This left side closes a toy rover's gearbox over the filled right side, whose 3 mm pegs, 4 mm long, arrive at (18, 9.9) and (4, -11), (aft, up) in mm from the body's centre, as are depths. It steadies the motor's nose (20.1 mm across, 15.1 over flats, front face 6 deep) at (-17.3, -0.2) and 2 mm pins at (-5.9, 0.9), (3.3, 8.6) and (11.0, -0.6), which end 20.2, 17.4 and 14.6 deep behind gears ending at 14.4, 11.6 and 8.8, the first 18.8 mm across; a coupling's 6 mm journal turns at (21.7, -4.0) behind its 8 mm flange, which ends at 20.7. Its outer face, 24.5 deep, takes a leg with 4 mm holes at (-23.5, -2) and (-26.1, 7.8) and a bracket with 3 mm holes at (24.2, 12.3) and (27.5, -9), whose 6.7 mm bearing tube at (31.1, -17.0) reaches in to 20 deep, covers with 3 mm holes fit at heights -3 and 11, 20.3 deep, and the roof, which hooks under the top edge 20.3 deep at -19 and 23 aft and has 4 mm wide tabs inside that edge at -13 and 15 aft and a skirt 22.2 deep, loads it with 15 N; 100,000 a year.

This half goes on blind over three pins and a motor, so everything in it must find its partner. The pins slip into chamfered holes with 0.05 mm of clearance. Their bosses stop 0.2 mm short of the gears and so set the end float.

A sleeve grips the motor's shoulder and keeps the nose from swinging. Its wall is 1 mm at the mouth, and it is cut away where the 18.8 mm gear passes. Two ribs stop the motor endwise.

The sockets for the right half's pegs hold by three lands with 0.06 mm of interference, so the box can be opened again. The part is moulded in ABS with 1.2 mm walls, and everything is drawn along the shafts' direction. The coupling's hole, the pin holes and the outer pegs therefore need no slides.

The part in CadQuery (millimetres):

```python
"""Left body half."""

import math
import cadquery as cq

WALL = 1.2
DRAFT = 1.0
RIB_DRAFT, BOSS_DRAFT = 0.6, 0.85
PLAY = 0.25
GRIP, PEG_PLAY = 0.06, 0.08  # what is rebuilt grips on broad lands, which spring back; the wall behind them takes side loads
RIB_ROOT = 0.35
LEAD_IN = 0.3
PEG_D, PEG_L = 3.0, 4.0  # the kit's building peg
SEAT = 2.9  # the length of a peg that has no draft
BODY_Z = 50
SIDE_X, HALF_Y, BELLY, TOP = 24.5, 30, -14.5, 15
INNER_X = SIDE_X - WALL
RIM_X = 20.3  # the halves' rim and parting
FLOOR_T, FLOOR_END = 1.35, 19
TOP_BAR_W = 4
FLANGE_X, FLANGE_FOOT = 17.8, -6.5
COVER_PEG_H = (-3, 11)
POSTS = [(18, 9.9), (4, -11)]  # join the halves
POST_D, POST_RING_D = 5.8, 4.8
WEB_T = 1.35  # the motor's stops, and the webs that tie the second and third pins' bosses to each other and to the lower post
KEEL_Y, KEEL_H = (-28.5, 0), 2.5  # the step under the belly
CORE_D = 2.8  # cored holes in posts and bosses
BILGE = (2.1, 3.5)  # the chamfer between side and belly
SIDE_PANEL, SIDE_PANEL_T = (-13.5, 14.5, -10.6, 12.5), 0.5
SIDE_HOLLOW, ROOT_X = (-10, 13.3, -7.5, 11.3), INNER_X + SIDE_PANEL_T  # keeps the wall even behind that panel
SIDE_SLOT = (-0.9, 0.5, -3, 1)
OUTPUT_RECESS_D, OUTPUT_RECESS = 8.6, 0.3
SPARE_PINS, SPARE_PIN_ROOTS, SPARE_PIN_L = [(-3.5, 5.5), (-3.5, -5.5)], (4, 3.6), 7.5
BUTTON, BUTTON_D, BUTTON_T, BUTTON_HOLE_D, BUTTON_PITCH = (-13.5, 9), 7, 0.9, 1.8, 2.8
SIDE_TAB_Y = (-13, 15)
SIDE_TAB_W = 4
LIP_X, LIP_H = 22.05, 1.5  # lips of the halves, between the roof's side tabs and its skirt
WHEEL_D = 35
AXLE_H = WHEEL_D / 2 - BODY_Z
REAR_AXLE = (35, AXLE_H)
END_FLOAT = 0.3
HIP = (-23.5, -2)
LEG_PEGS, LEG_PEG_D, LEG_PEG_L = [(0, 0), (-2.6, 9.8)], 4, 4.6
DRUM = (30, 4)
BARREL = (-2.5, -13)
BRACKET_PEGS, BRACKET_PEG_L = [(-5.8, 8.3), BARREL], 6
TRANSFER_TUBE_D = 6.7
FINE, COARSE = 0.5, 1.0  # modules, 20 degree involute
MOTOR_TEETH, WHEEL_TEETH, PINION_TEETH, OUTPUT_TEETH, AXLE_TEETH, TRANSFER_TEETH = 10, 36, 12, 33, 14, 18
SHIFT = 0.3
WHEEL_ADDENDUM = 1.1
FACE = 2
PINION_L = 5.6
THRUST_T = 0.4
GEAR_GAP = 0.8
GEAR_X = [12 - k * (FACE + GEAR_GAP) for k in range(3)]  # inner faces of the three compound wheels
GEAR_FLOAT = 0.2
PIN_D = 2
PIN_L = 20
PIN_DEPTH = 6
PIN_BOSS_D = 4.4
PIN_SLIP = 0.05
COUPLING_D = 6
COUPLING_FLANGE_X = (19.5, 20.7)
COUPLING_BOSS_X, COUPLING_PLAY = COUPLING_FLANGE_X[1] + END_FLOAT, 0.2


def beside(centre, module, teeth, mate, angle):
    """The axis of a gear that meshes with the one at centre."""
    distance, angle = module * (teeth + mate) / 2, math.radians(angle)
    return (centre[0] + distance * math.cos(angle), centre[1] + distance * math.sin(angle))


TRANSFER = beside(REAR_AXLE, COARSE, AXLE_TEETH, TRANSFER_TEETH, 104)
OUTPUT = beside(TRANSFER, COARSE, TRANSFER_TEETH, AXLE_TEETH, 126)
THIRD = beside(OUTPUT, FINE, OUTPUT_TEETH, PINION_TEETH, 162)
SECOND = beside(THIRD, FINE, WHEEL_TEETH, PINION_TEETH, 130)
FIRST = beside(SECOND, FINE, WHEEL_TEETH, PINION_TEETH, 220)
MOTOR = beside(FIRST, FINE, WHEEL_TEETH, MOTOR_TEETH, 185.5)
PIN_PLACES = list(zip((FIRST, SECOND, THIRD), GEAR_X))
WEBS = [FIRST, SECOND, THIRD, POSTS[1]]  # the line of the webs
MOTOR_X = 6
MOTOR_D = 20.1
MOTOR_FLATS = 15.1
MOTOR_SHOULDER_R = 0.9
CRADLE_FLOAT = 0.2
CRADLE_STOP_R = 8.1
NOSE_SEAT_X, NOSE_SEAT_T, NOSE_SEAT_GAP = 1.5, 1, 0.6  # its mouth, its wall there, and its gap to the first gear


def slope(length, draft=RIB_DRAFT):
    return abs(length) * math.tan(math.radians(draft))


def oblong(x0, x1, y0, y1, z0, z1, draft=DRAFT):
    """A block from z0 to z1, narrowing by the draft."""
    plane = cq.Workplane("XY", origin=((x0 + x1) / 2, (y0 + y1) / 2, z0))
    return plane.rect(abs(x1 - x0), abs(y1 - y0)).extrude(z1 - z0, taper=draft)


def disc(d, at, z0, z1, draft=DRAFT):
    """A round from z0 to z1, narrowing by the draft."""
    return cq.Workplane("XY", origin=(at[0], at[1], z0)).circle(d / 2).extrude(z1 - z0, taper=draft)


def ruled(sections):
    """A ruled loft through polygons."""
    wires = [cq.Wire.makePolygon([cq.Vector(*p) for p in points], close=True) for points in sections]
    return cq.Workplane(obj=cq.Solid.makeLoft(wires, True))


def stack(rows):
    """A ruled loft through (height, x0, x1, y0, y1) rectangles."""
    return ruled([[(x0, y0, z), (x1, y0, z), (x1, y1, z), (x0, y1, z)] for z, x0, x1, y0, y1 in rows])


def turned(section, at=(0, 0), angle=0):
    """Revolves (radius, height) points about the Z axis through at."""
    solid = cq.Workplane("XZ").polyline(section).close().revolve(360, (0, 0), (0, 1))
    return solid.rotate((0, 0, 0), (0, 0, 1), angle).translate((at[0], at[1], 0))


def peg(at, z0, z1, d=PEG_D, seat=SEAT, draft=0.0):
    """A peg from z0: its seat, which has draft if it is long, then a taper to the tip at z1."""
    neck = z0 + min(seat, z1 - z0 - LEAD_IN)
    return turned([(0, z0), (d / 2, z0), (d / 2 - slope(neck - z0, draft), neck), (d / 2 - LEAD_IN, z1), (0, z1)], at)


def land(depth, width):
    """A rib with a flat land of that width, from a hole's mouth down to depth; X points into the wall from the peg's face."""
    sections = []
    for z, x in ((LEAD_IN, RIB_ROOT - 0.1), (3 * LEAD_IN, -GRIP / 2), (depth, -GRIP / 2)):
        root = width / 2 + (RIB_ROOT - x) * 0.8
        sections.append([(x, width / 2, z), (x, -width / 2, z), (RIB_ROOT, -root, z), (RIB_ROOT, root, z)])
    return ruled(sections)


def bore(at, z0, z1, d, seat=SEAT):
    """A shaft's hole: a chamfered mouth at z0, then draft down to a parallel seat that ends at z1."""
    loose = z1 - z0 - LEAD_IN - seat
    throat, r = z0 + LEAD_IN, d / 2 + slope(loose, BOSS_DRAFT)
    return turned([(0, z0), (r + 0.2, z0), (r, throat), (d / 2, throat + loose), (d / 2, z1), (0, z1)], at)


def boss(at, d, tip, root, web, draft=BOSS_DRAFT):
    """A boss of d at its tip, wider at its root; the seam of its round faces the place web."""
    angle = math.degrees(math.atan2(web[1] - at[1], web[0] - at[0]))
    return turned([(0, tip), (d / 2, tip), (d / 2 + slope(root - tip, draft), root), (0, root)], at, angle)


def can(less, z0, z1):
    """The motor's round with two flats, which face along X."""
    y, h = MOTOR
    d, flats = MOTOR_D - less, MOTOR_FLATS - less
    sides = oblong(y - flats / 2, y + flats / 2, h - (d + 1) / 2, h + (d + 1) / 2, z0, z1, RIB_DRAFT)
    return disc(d, MOTOR, z0, z1, RIB_DRAFT).intersect(sides)


def pin_foot(x):
    """Where the pin of the gear at x bottoms in the right half."""
    return x - PINION_L - GEAR_FLOAT - PIN_DEPTH


def shell_block(top, wall, floor):
    rows = []
    for z, foot in ((RIM_X, 0), (top - BILGE[0] + floor / 2, 0), (top, BILGE[1] - floor * 0.8)):
        lean = slope(z - RIM_X, DRAFT)
        y = HALF_Y - wall - lean
        rows.append((z, -y, y, BELLY + floor + foot + lean, TOP - wall - lean))
    return stack(rows)


def half_shell():
    """What both halves share: from the body's centre X points aft, Y is up and Z runs outward from the seam."""
    face, shoulder = SIDE_X + SIDE_PANEL_T, SIDE_X + SPARE_PIN_L - SEAT - LEAD_IN
    foot = POSTS[1]
    shell = shell_block(SIDE_X, 0, 0).cut(shell_block(INNER_X, WALL, FLOOR_T))
    shell = shell.union(oblong(-HALF_Y, FLOOR_END, BELLY, BELLY + FLOOR_T, RIM_X, 0, RIB_DRAFT))
    keel = (*KEEL_Y, BELLY - KEEL_H, BELLY + FLOOR_T / 2)
    shell = shell.union(oblong(*keel, RIM_X, 0, RIB_DRAFT)).union(oblong(*keel, RIM_X, RIM_X + WALL))
    sump = [
        (z, KEEL_Y[0] + t, KEEL_Y[1] - t, BELLY - KEEL_H + t, BELLY + 2 * FLOOR_T)
        for z, t in ((0, FLOOR_T - slope(RIM_X)), (RIM_X, FLOOR_T))
    ]
    shell = shell.cut(stack(sump))
    cover_peg = peg((0, 0), HALF_Y - WALL / 2, HALF_Y + PEG_L, seat=SEAT + WALL / 2)
    for end in (-1, 1):
        shell = shell.union(oblong(end * HALF_Y, end * (HALF_Y - TOP_BAR_W), TOP - WALL, TOP, RIM_X, 0, RIB_DRAFT))
        shell = shell.union(
            oblong(end * HALF_Y, end * (HALF_Y - WALL), FLANGE_FOOT, TOP - WALL / 2, RIM_X, FLANGE_X, RIB_DRAFT)
        )
        for h in COVER_PEG_H:
            shell = shell.union(cover_peg.rotate((0, 0, 0), (0, 1, 0), 90 * end).translate((0, h, RIM_X)))
    shell = (
        shell.union(oblong(*SIDE_PANEL, SIDE_X, face, 30))
        .cut(oblong(*SIDE_HOLLOW, INNER_X, ROOT_X, 10))
        .cut(oblong(*SIDE_SLOT, face, ROOT_X, 3))
        .union(disc(POST_RING_D, POSTS[0], SIDE_X, face, 10))
        .union(disc(BUTTON_D, BUTTON, SIDE_X, SIDE_X + BUTTON_T, 20))
    )
    for s in (-1, 1):
        at = (BUTTON[0] + s * BUTTON_PITCH / 2, BUTTON[1])
        shell = shell.cut(disc(BUTTON_HOLE_D, at, SIDE_X + BUTTON_T, SIDE_X - 0.4))
    for at, d in zip(SPARE_PINS, SPARE_PIN_ROOTS):
        shell = shell.union(disc(d, at, SIDE_X, shoulder)).union(peg(at, shoulder, SIDE_X + SPARE_PIN_L))
    for y, h in LEG_PEGS:
        at = (HIP[0] + y, HIP[1] + h)
        shell = shell.union(peg(at, SIDE_X, SIDE_X + LEG_PEG_L, LEG_PEG_D, LEG_PEG_L - 2 * LEAD_IN, RIB_DRAFT))
    for y, h in BRACKET_PEGS:
        at = (DRUM[0] + y, DRUM[1] + h)
        shell = shell.union(
            peg(at, SIDE_X, SIDE_X + BRACKET_PEG_L, seat=BRACKET_PEG_L - 2 * LEAD_IN, draft=RIB_DRAFT)
        )
    for mid in SIDE_TAB_Y:
        shell = shell.union(
            oblong(mid - SIDE_TAB_W / 2, mid + SIDE_TAB_W / 2, TOP - WALL / 2, TOP + LIP_H, RIM_X, LIP_X)
        )
    shell = (
        shell.union(disc(COUPLING_D + PLAY + 2 * WALL, OUTPUT, INNER_X, COUPLING_BOSS_X))
        .cut(bore(OUTPUT, COUPLING_BOSS_X, face, COUPLING_D + COUPLING_PLAY))
        .cut(disc(OUTPUT_RECESS_D, OUTPUT, SIDE_X, SIDE_X - OUTPUT_RECESS, 30))
        .cut(disc(TRANSFER_TUBE_D + 2 * END_FLOAT + 0.2, TRANSFER, SIDE_X, RIM_X, RIB_DRAFT))  # clears the bracket's bearing
    )
    for at, web in zip(POSTS, (SECOND, (foot[0], BELLY))):
        shell = shell.union(boss(at, POST_D - 2 * slope(INNER_X, BOSS_DRAFT), 0, INNER_X, web))
    rows = ((0, 2.1, BELLY + 0.7), (RIM_X + 1.5, 2.4, BELLY + 0.7), (INNER_X, 2.42, BELLY + 2))
    return shell.union(stack([(z, foot[0] - w, foot[0] + w, h, foot[1]) for z, w, h in rows]))


def nose_seat():
    """The left half's seat for the motor: a sleeve that grips the can's shoulder, open only where the first gear passes."""
    at_mouth = GRIP - 2 * slope(MOTOR_X - MOTOR_SHOULDER_R - NOSE_SEAT_X)
    lean, gear_d = slope(INNER_X - NOSE_SEAT_X), FINE * (WHEEL_TEETH + 2 * (WHEEL_ADDENDUM - SHIFT))
    return (
        can(at_mouth - 2 * (NOSE_SEAT_T + lean), INNER_X, NOSE_SEAT_X)
        .cut(can(at_mouth, NOSE_SEAT_X, INNER_X))
        .cut(disc(gear_d + 2 * (NOSE_SEAT_GAP + lean), FIRST, NOSE_SEAT_X, INNER_X, RIB_DRAFT))
    )


def web_bar(a, b, tip):
    """A web from a to b, from the side wall to its tip."""
    plane = cq.Plane(
        origin=((a[0] + b[0]) / 2, (a[1] + b[1]) / 2, ROOT_X),
        xDir=(b[0] - a[0], b[1] - a[1], 0),
        normal=(0, 0, 1),
    )
    return cq.Workplane(plane).rect(math.dist(a, b), WEB_T).extrude(tip - ROOT_X, taper=RIB_DRAFT)


face = SIDE_X + SIDE_PANEL_T
half = half_shell().union(nose_seat())

# Two ribs that the motor's end stands against
y, h = MOTOR
for side in (-1, 1):
    half = half.union(
        oblong(
            y - WEB_T / 2, y + WEB_T / 2,
            h + side * CRADLE_STOP_R, h + side * (MOTOR_D + WALL) / 2,
            INNER_X, MOTOR_X + CRADLE_FLOAT, RIB_DRAFT,
        )
    )

for a, b, x in zip(WEBS[1:], WEBS[2:], GEAR_X[1:]):
    half = half.union(web_bar(a, b, x + FACE + 2 * GEAR_GAP))
for (at, x), web in zip(PIN_PLACES, WEBS[1:]):
    tip = x + FACE + THRUST_T + GEAR_FLOAT
    half = half.union(boss(at, PIN_BOSS_D, tip, ROOT_X, web))
    half = half.cut(bore(at, tip, pin_foot(x) + PIN_L + LEAD_IN, PIN_D + PIN_SLIP))
for at, x in PIN_PLACES[::2]:
    half = half.cut(disc(PIN_D - 0.2, at, pin_foot(x) + PIN_L, ROOT_X))
half = half.cut(disc(CORE_D, SECOND, face, pin_foot(GEAR_X[1]) + PIN_L + LEAD_IN + WALL))

# A peg's hole in each post: a chamfered mouth, and a seat with three lands between which its wall can spring
depth = PEG_L + 0.5
foot = (PEG_D + PEG_PLAY) / 2
r = foot + slope(depth, BOSS_DRAFT)
rib = land(depth, 0.6 * PEG_D).translate((PEG_D / 2, 0, 0))
for at in POSTS:
    half = half.cut(turned([(0, 0), (r + 0.2, 0), (r, LEAD_IN - 0.05), (foot, depth), (0, depth)], at, 90))
    for angle in (90, 210, 330):
        half = half.union(rib.rotate((0, 0, 0), (0, 0, 1), angle).translate((at[0], at[1], 0)))
half = half.cut(disc(CORE_D + 0.3, POSTS[0], face, depth + WALL, BOSS_DRAFT))
half = half.cut(disc(CORE_D - 0.2, POSTS[1], depth, INNER_X - 1, BOSS_DRAFT))

result = half
```
